- A driver's saddle is screwed down through a thin plastic cover. This part keeps the screws tight.
- Sandwich, from the top: 6 mm aluminium saddle base, 2.5 mm ABS cover, 8 mm aluminium plate with M6 threads. The cover is vacuum-formed, and is also screwed down at its rim. Both aluminium parts are painted.
- One part goes at each of four M6 screws. The cover's holes can be made to suit it.
- Each screw is tightened to about 6 kN. The driver weighs 75 kg and sways.
- Rain gets in round the screws, and the cover warms in the sun.
- 400 a year.

ABS creeps under a screw, most of all when it's warm, and the saddle would work loose. The clamping force has to go from metal to metal, so each screw passes through a hard ring that stands in a hole in the cover. Paint creeps too, so it must be masked off for 15 mm across at each hole, on both faces that the ring touches and under the screw's head.

The ring is 3 mm thick, 0.5 mm more than the cover's nominal thickness. A vacuum-formed cover can easily come out 0.2 mm thicker, and 6 kN squeezes the ABS round a screw by only a few hundredths of a millimetre. With a 2.5 mm ring, the saddle base would then rest on the ABS and miss the ring. With 3 mm, the cover lies about 0.5 mm loose here, and the screws at its rim hold it. The 6.6 mm hole clears an M6 screw.

At 14 mm outside, the ring has 120 mm² of face. A force of 6 kN makes 50 MPa, which the aluminium above and below bears without denting.

It's cut by laser from 3 mm stainless 304 sheet and deburred. The sheet gives the thickness, so nothing needs machining. Stainless needs no coating in the wet, but bare aluminium corrodes against it there, so the masked faces are greased thinly before the saddle goes on. The grease must stay out of the threads, because the screws are set with thread locker, which doesn't hold on grease.

The model, in CadQuery:

```python
"""Lid spacer. The saddle's bolts clamp through it, not through the lid."""

import cadquery as cq

COVER_T = 2.5
CLEAR = {3: 3.4, 4: 4.5, 5: 5.5, 6: 6.6, 8: 9, 10: 11}

LID_SPACER_D = 14
inside = CLEAR[6]
outside = LID_SPACER_D
height = COVER_T + 0.5  # a vacuum-formed cover can come out 0.2 thicker, and mustn't take the clamping force

result = cq.Workplane("XY").circle(outside / 2).circle(inside / 2).extrude(height)
```
